This is the roof of a palm-sized folding quadcopter. It covers the flight board and closes the two front arm hinges from above. 100,000 a year.

Datum: x from the centreline, y aft, z up from the front soles; mm.
- Sits at z = 46 on a body 42.4 wide, tail at y = 57, nose corners at (±29.6, −60) and (±16.8, −71).
- Screws 1.4 x 5 rise through hollow posts at (±27.5, −31), (±23, −55) and (±15.3, 51.5). Their sockets end at z = 42.4; bore 3.8 at the first pair, 3.3 elsewhere.
- The first pair are hinges. An O-ring 6 x 1 on each needs a face at z = 46. Landing lifts each arm with 12 N, 85 from its axis.
- A button 18 x 7.4 at (0, 22.5) rises to z = 55.7; its flange's top is at 52.3.
- A light bar interrupts the front edge, to x = ±27.2 and z = 48.
- An antenna reaches z = 49.2; the board needs air.
- Folded arms pass at x = ±22.8, aft of y = 0.

The hinges decide the inside. Landing puts 12 N x 85 mm = 1.0 N·m into each, so two 1.4 mm ribs cross the roof above each arm and back it as it lifts. A ring, 8.4 mm outside and 5.8 inside, gives the O-ring its face at the seam. Within it a 3.5 mm boss drops into the hinge post and steadies its top.

I mould the shell in ABS with a 1.1 mm wall. Every boss, rib and ring points down, so one core forms the inside without slides. Six bosses have 1.1 mm pilots for the screws from below, which keeps the roof free of heads.

The button's hole has a collar whose underside stops 0.4 mm above the flange, so the roof can't hold the switch down. A flared mouth guides the button in during assembly. The front notch clears the light bar by 0.2 mm. Three vents on each side let warm air out. The crown reaches z = 55, and the flanks stay within 21.2 mm of the centreline beside the folded arms.

The part in CadQuery (millimetres):

```python
"""Upper shell."""

import cadquery as cq
from math import cos, radians, tan

WALL = 1.1
DRAFT = 1.0
BORE_DRAFT = 0.6
SHUT_DRAFT = 3.0
GROOVE_W, GROOVE_DEEP = 0.5, 0.2
RIB = 1.4
PILOT_D = 1.1
PILOT_DEEP = 4.6
BOSS_D = 3.0
SOCKET_DEEP = 3.6
LEAD_IN = 0.3
TOP_SEAM = 46
HALF_W = 21.2
TAIL_Y = 57
TAIL_R = 4
NOSE = [(29.6, -60, 2.5), (16.8, -71, 4), (0, -71.8, 60)]  # x, y, corner radius
SHOULDER = [(17, -6.5, 0), (32.9, -21.8, 3), (32.4, -42, 30)]
ROOF = [(-66, 54.0, 15.4, 53.2), (-45, 54.7, 15.4, 53.7), (-24, 55.0, 15.4, 53.8), (-3, 55.0, 15.5, 53.6),
        (18, 54.9, 15.5, 53.4), (39, 54.3, 15.4, 52.7), (60, 52.3, 15.0, 50.8)]  # y, crown z, crease x, crease z
BAND_SLOPE, CREASE_R, CROWN_R = 0.95, 3, 100
TAIL_BEVEL, BROW = ((TAIL_Y, 47.4), (52, 53)), ((-57, 54.2), (-64.5, 50))  # y, z
SHOULDER_TOP, NOSE_TOP, EDGE_R = ((33, 48.7), (19, 51.4)), ((-71, 50), (-59, 51.2)), 1.4  # x, z and y, z
SCOOP_AT, SCOOP_TILT, SCOOP_DRAFT = (0, -58.8, 52.1), 14, 22
SCOOP = [(0, 0, 60), (14.3, 0.8, 1.2), (17.3, -9, 0)]
PANEL = [(0, -9, 60), (14, -10, 4), (14, -28, 40), (13.4, -45, 3.5), (0, -45.6, 60)]
NOSE_LINE = [(36, -46), (17.8, -63.2), (0, -64.2)]
RING_Y, RING_DS = 4.5, (10, 5)
VENT_YS, VENT_X, VENT_LEN, VENT_W, VENT_TURN = (18.5, 26.5, 34.5), 18, 4.4, 3.4, -12
NOSE_POST = (23, -55)
TAIL_POST = (15.3, 51.5)
BAR = [(0, 47.1), (15.5, 47.2), (19, 48), (27.2, 46.9), (27, 40.4), (25.4, 38.9), (19, 42.8), (15.5, 44.9), (0, 44.9)]  # x, z
BAR_PLAY = 0.2
BUTTON_Y = 22.5
BUTTON_LEN = 18
BUTTON_W = 7.4
BUTTON_SEAT = 52.7
BUTTON_PLAY = 0.15
PIVOT_X = 27.5
PIVOT_Y = 31
JOURNAL_BOSS_D = 3.5
THRUST_DS = (8.4, 5.8)
LID_RIB_YS = (-PIVOT_Y, -PIVOT_Y - 7)  # a front arm lifts against these ribs on landing


def outline(corners, inset=0.0):
    """A flat wire through corners (x, y, radius), drawn in by inset."""
    spots = [cq.Vector(c[0], c[1]) for c in corners]
    radii = [c[2] if len(c) > 2 else 0 for c in corners]
    if sum(a.cross(b).z for a, b in zip(spots, spots[1:] + spots[:1])) < 0:
        spots, radii = spots[::-1], radii[::-1]
    bends = []
    for before, spot, after, r in zip(spots[-1:] + spots, spots, spots[1:] + spots[:1], radii):
        u, v = (spot - before).normalized(), (after - spot).normalized()
        turn, half = 1 if u.cross(v).z > 0 else -1, u.getAngle(v) / 2
        inward = cq.Vector(-u.y - v.y, u.x + v.x).normalized()
        spot = spot + inward * (inset / cos(half))
        r = r and max(r - turn * inset, 0.3)
        bends.append((spot - u * (r * tan(half)), spot + inward * (turn * r * (1 / cos(half) - 1)), spot + v * (r * tan(half)), r))
    edges = []
    for (start, middle, end, r), following in zip(bends, bends[1:] + bends[:1]):
        edges += [cq.Edge.makeThreePointArc(start, middle, end)] if r else []
        edges.append(cq.Edge.makeLine(end, following[0]))
    return cq.Wire.assembleEdges(edges)


def flipped(corners):
    return [(-c[0], *c[1:]) for c in corners]


def both_sides(half):
    """The whole outline from its left half."""
    return half + [c for c in flipped(half)[::-1] if c[0]]


def pairs(x, y):
    return [(x, y), (-x, y)]


def oblong(x, y, wide, long, r=0.0):
    return [(x + i * wide / 2, y + j * long / 2, r) for i, j in ((1, -1), (1, 1), (-1, 1), (-1, -1))]


def slot(x, y, wide, long):
    return oblong(x, y, wide, long, min(wide, long) / 2 - 0.05)


def prism(corners, z0, z1, draft=DRAFT, inset=0.0):
    """A drafted block: its outline stands at z0, and it narrows toward z1."""
    block = cq.Workplane("XY").add(outline(corners, inset)).toPending().extrude(abs(z1 - z0), taper=draft)
    return (block if z1 > z0 else block.mirror("XY")).translate((0, 0, z0))


def peg(x, y, d, z0, z1, draft=BORE_DRAFT):
    """A round pin or bore: d at z0, narrowing toward z1."""
    foot, way, high = cq.Vector(x, y, z0), cq.Vector(0, 0, 1 if z1 > z0 else -1), abs(z1 - z0)
    if draft:
        return cq.Workplane(obj=cq.Solid.makeCone(d / 2, d / 2 - high * tan(radians(draft)), high, foot, way))
    return cq.Workplane(obj=cq.Solid.makeCylinder(d / 2, high, foot, way))


def above(plane, inset):
    """All that lies over a plane lowered by inset."""
    return cq.Workplane(plane).workplane(offset=-inset).rect(300, 300).extrude(100)


def slope_y(line, inset=0.0):
    """The space over the plane through two (y, z) points, lowered by inset."""
    (y0, z0), (y1, z1) = sorted(line)
    return above(cq.Plane(origin=(0, y0, z0), xDir=(1, 0, 0), normal=(0, z0 - z1, y1 - y0)), inset)


def slope_x(line, side, inset=0.0):
    (x0, z0), (x1, z1) = sorted(line)
    return above(cq.Plane(origin=(side * x0, 0, z0), xDir=(0, 1, 0), normal=(side * (z0 - z1), 0, x1 - x0)), inset)


def along_y(corners, y0, y1, inset=0.0):
    """A block from an outline in (x, z), from y0 to y1."""
    return prism(corners, -y0, -y1, 0, inset).rotate((0, 0, 0), (1, 0, 0), 90)


def boss(x, y, face, root, d=BOSS_D):
    return peg(x, y, d + 2 * abs(root - face) * tan(radians(BORE_DRAFT)), root, face)


def pilot(x, y, face, way=1):
    return peg(x, y, PILOT_D, face - way * 0.1, face + way * PILOT_DEEP, 0)


def hinge_lid(x, y, seam, roof):
    """The boss that drops into a journal, and the ring that bears on the eye's O-ring."""
    ring = boss(x, y, seam, roof, THRUST_DS[0]).cut(peg(x, y, THRUST_DS[1], seam, roof, DRAFT))
    return ring.union(boss(x, y, seam - SOCKET_DEEP, roof, JOURNAL_BOSS_D))


def body_plan(front):
    return both_sides([(HALF_W, front, 0), (HALF_W, TAIL_Y, TAIL_R)])


def spine(inset):
    """The crowned roof with its two bevelled bands."""
    sections = []
    for y, crown, x, z in ROOF:
        half = [(x + 10, TOP_SEAM - 9, 0), (x + 10, z - 10 * BAND_SLOPE, 0), (x, z, CREASE_R), (0, crown, CROWN_R)]
        sections.append(outline(both_sides(half), inset).moved(cq.Location((0, y, 0), (1, 0, 0), 90)))
    return (
        cq.Workplane(obj=cq.Solid.makeLoft(sections))
        .intersect(prism(body_plan(ROOF[0][0] + 1), TOP_SEAM - 1, 60, SHUT_DRAFT, inset - tan(radians(SHUT_DRAFT))))
        .cut(slope_y(TAIL_BEVEL, inset))
        .cut(slope_y(BROW, inset))
    )


def shoulders(inset):
    """The wide, low deck over the front hinges and the nose."""
    deck = (
        prism(both_sides(SHOULDER + NOSE), TOP_SEAM - 1, 53, SHUT_DRAFT, inset - tan(radians(SHUT_DRAFT)))
        .cut(slope_x(SHOULDER_TOP, 1, inset))
        .cut(slope_x(SHOULDER_TOP, -1, inset))
        .cut(slope_y(NOSE_TOP, inset))
    )
    if inset < EDGE_R - 0.3:
        walls = deck.faces().filter(lambda f: abs(f.normalAt().z) < 0.2 and f.Center().y < SHOULDER[0][1] - 1)
        deck = walls.edges().filter(lambda e: e.BoundingBox().zmin > TOP_SEAM).fillet(EDGE_R - inset)
    return deck


def canopy(inset):
    scoop = prism(both_sides(SCOOP), 4, -inset, SCOOP_DRAFT, -4 * tan(radians(SCOOP_DRAFT)) - inset)
    scoop = scoop.rotate((0, 0, 0), (1, 0, 0), SCOOP_TILT).translate(SCOOP_AT)
    return spine(inset).cut(scoop).union(shoulders(inset))


def bar_window(play=BAR_PLAY):
    return along_y(both_sides(BAR), -90, NOSE[0][1] + 0.4, inset=-play)


def vents():
    vent = prism(oblong(0, 0, VENT_LEN, VENT_W, 0.9), 56, 47, inset=-0.1)
    return [
        vent.rotate((0, 0, 0), (0, 0, 1), -side * VENT_TURN).translate((side * VENT_X, y, 0))
        for side in (1, -1)
        for y in VENT_YS
    ]


def button_hole():
    """With a lead-in from below, which turns the button true as the shell comes down."""
    cap = slot(0, BUTTON_Y, BUTTON_W, BUTTON_LEN)
    lead_in = prism(cap, BUTTON_SEAT - 0.1, BUTTON_SEAT + 2 * LEAD_IN, 45, -BUTTON_PLAY - 2 * LEAD_IN)
    return prism(cap, 57, BUTTON_SEAT - 0.5, inset=-BUTTON_PLAY - 0.05).union(lead_in)


grooves = prism(both_sides(PANEL), 50, 57, 0).cut(prism(both_sides(PANEL), 50, 57, 0, GROOVE_W))
line = both_sides([(NOSE_LINE[0][0], -40)] + NOSE_LINE)
grooves = grooves.union(
    prism(line, 48.2, 57, 0)
    .cut(prism(line, 48.2, 57, 0, GROOVE_W))
    .intersect(prism(oblong(0, -60, 70, 26), 40, 60, 0))
)
for d in RING_DS:
    grooves = grooves.union(peg(0, RING_Y, d, 50, 57, 0).cut(peg(0, RING_Y, d - 2 * GROOVE_W, 50, 57, 0)))
grooves = grooves.cut(canopy(GROOVE_DEEP))

inner = prism(slot(0, BUTTON_Y, BUTTON_W, BUTTON_LEN), 56, BUTTON_SEAT, inset=-BUTTON_PLAY - WALL)
for x, y in pairs(PIVOT_X, -PIVOT_Y):
    side = x / abs(x)
    inner = inner.union(hinge_lid(x, y, TOP_SEAM, 52))
    inner = inner.union(prism(oblong(x + side * (THRUST_DS[0] / 2 - 0.4), y, RIB + 0.2, 5.6), 52, TOP_SEAM))  # joins the ring to the wall
    for level in LID_RIB_YS:
        inner = inner.union(prism(oblong(x - side * 3.4, level, 15, RIB), 52, TOP_SEAM, BORE_DRAFT))
for x, y in pairs(*NOSE_POST) + pairs(*TAIL_POST):
    inner = inner.union(boss(x, y, TOP_SEAM - SOCKET_DEEP, 55))
inner = inner.cut(prism(oblong(0, 0, 80, 160), TOP_SEAM + 1, 60, 0).cut(canopy(WALL / 2)))

part = (
    canopy(0)
    .cut(canopy(WALL))
    .cut(cq.Workplane("XY").box(200, 200, TOP_SEAM, centered=(True, True, False)))
    .union(inner)
    .cut(grooves)
    .cut(bar_window())
    .cut(button_hole())
)
for vent in vents():
    part = part.cut(vent)
for x, y in pairs(PIVOT_X, -PIVOT_Y) + pairs(*NOSE_POST) + pairs(*TAIL_POST):
    part = part.cut(pilot(x, y, TOP_SEAM - SOCKET_DEEP))

result = part
```
